Inside a machine's base, two power supplies with threads only in their undersides must come out upward for service, without anyone reaching under the plate they stand on; one piece, used twice, has to hold either of them. The larger supply is 115 × 215 mm, 0.76 kg, with M4 threads on 50 × 150 mm; the smaller is 97 × 159 mm, 0.48 kg, with M3 threads on 77 × 117 mm, and all are 4 mm deep. From the supply's centre, the plate below offers three M4 threads in a row 63.5 mm to one side, 60 mm apart along the supply, and 10 mm holes under the supply's own screws for their heads. It is dry and still there, and 600 are used each year.

The supply is screwed to a loose carrier on the bench, and the carrier is then screwed down from above. A flat plate does this, 118 × 166 mm, laser-cut from 1.9 mm galvanised sheet. It needs no bend and no coating.

Both hole patterns are in the same plate, so one piece serves both supplies. An M4 × 5 screw passes 1.9 mm of sheet and bites 3.1 mm, short of the thread's 4 mm end.

The plate is not symmetrical. It reaches 70 mm to the side of the fixing row and only 48 mm to the other. The row's button heads, 7.6 mm across, stand 2.2 mm clear of the larger supply's side, so a key goes straight down to them. The plate lies flat on its support, and one row of screws is enough for 0.76 kg.

CAD program (build123d, mm):

```python
"""Supply carrier."""

from collections import namedtuple
from build123d import *

UP = (0, 0, 1)
CUT = Mode.SUBTRACT
ON_BASE = (Align.CENTER, Align.CENTER, Align.MIN)
SHEET = 1.9
CLEARANCE = {3: 3.4, 4: 4.5, 5: 5.5, 6: 6.6, 8: 9}
COUNTERBORE = {3: 6.5, 4: 8, 5: 9, 6: 11, 8: 14}
CAP, DOME, SUNK = "Cap screw", "Button screw", "Countersunk screw"
Fix = namedtuple("Fix", "points way d length grip head", defaults=[CAP])


def grid(xs, ys, zs):
    """Every point with these coordinates; a plain number stands for one."""
    xs, ys, zs = [v if isinstance(v, (list, tuple)) else [v] for v in (xs, ys, zs)]
    return [(x, y, z) for x in xs for y in ys for z in zs]


def pair(half, middle=0):
    return (middle - half, middle + half)


def row(count, pitch, middle=0):
    return [middle + (k - (count - 1) / 2) * pitch for k in range(count)]


Supply = namedtuple("Supply", "width length ways holes thread")
MOTOR_SUPPLY, LOGIC_SUPPLY = Supply(115, 215, 9, grid(pair(25), pair(75), 0), 4), Supply(97, 159, 7, grid(pair(38.5), pair(58.5), 0), 3)
CARRIER_X, CARRIER_HALF, CARRIER_FIX = (-48, 70), 83, Fix(grid(63.5, row(3, 60), 0), UP, 4, 6, SHEET, DOME)  # each supply comes out upward on its carrier


def at(point, way=UP, x=None):
    """A place whose z points along way."""
    return Plane(point, x_dir=x, z_dir=way).location


def step(point, way, distance):
    return tuple(Vector(point) + Vector(way) * distance)


def outline(corners):
    """A sketch through corners (u, v) or (u, v, radius)."""
    points = [c[:2] for c in corners]
    if sum(a[0] * b[1] - b[0] * a[1] for a, b in zip(points, points[1:] + points[:1])) < 0:
        points.reverse()
    with BuildSketch() as sketch:
        Polygon(*points, align=None)
        for u, v, radius in [c for c in corners if len(c) == 3 and c[2]]:
            fillet(sketch.vertices().sort_by_distance((u, v, 0))[0], radius)
    return sketch.sketch


def oblong(us, vs, radius=0):
    return [(us[0], vs[0], radius), (us[1], vs[0], radius), (us[1], vs[1], radius), (us[0], vs[1], radius)]


def prism(axis, corners, span, mode=Mode.ADD):
    """Extrudes an outline over a span of x (corners are y, z), y (x, z) or z (x, y)."""
    low, high = sorted(span)
    plane = {"x": Plane.YZ.offset(low), "y": Plane.XZ.offset(-high), "z": Plane.XY.offset(low)}[axis]
    extrude(plane * outline(corners), amount=high - low, dir=plane.z_dir, mode=mode)


def rounds(points, way, d, length, mode=Mode.ADD):
    with Locations(*[at(p, way) for p in points]):
        Cylinder(d / 2, length, align=ON_BASE, mode=mode)


def drill(points, way, d, depth):
    rounds(points, way, d, depth, CUT)


def cleared(fix, thick=None):
    """The clearance holes of a screw pattern; the heads are sunk where the piece is thicker than the grip."""
    drill(fix.points, fix.way, CLEARANCE[fix.d], fix.grip)
    seats = [step(p, fix.way, fix.grip) for p in fix.points]
    if thick:
        drill(seats, fix.way, COUNTERBORE[fix.d], thick - fix.grip)
    if fix.head == SUNK:
        with Locations(*[at(p, fix.way) for p in seats]):
            Cone(fix.d / 2, 1.12 * fix.d, 0.62 * fix.d, align=(Align.CENTER, Align.CENTER, Align.MAX), mode=CUT)


with BuildPart() as plate:  # takes either supply
    prism("z", oblong(CARRIER_X, pair(CARRIER_HALF), 3), (0, SHEET))
    for supply in (MOTOR_SUPPLY, LOGIC_SUPPLY):
        drill(supply.holes, UP, CLEARANCE[supply.thread], SHEET)
    cleared(CARRIER_FIX)

result = plate.part
```
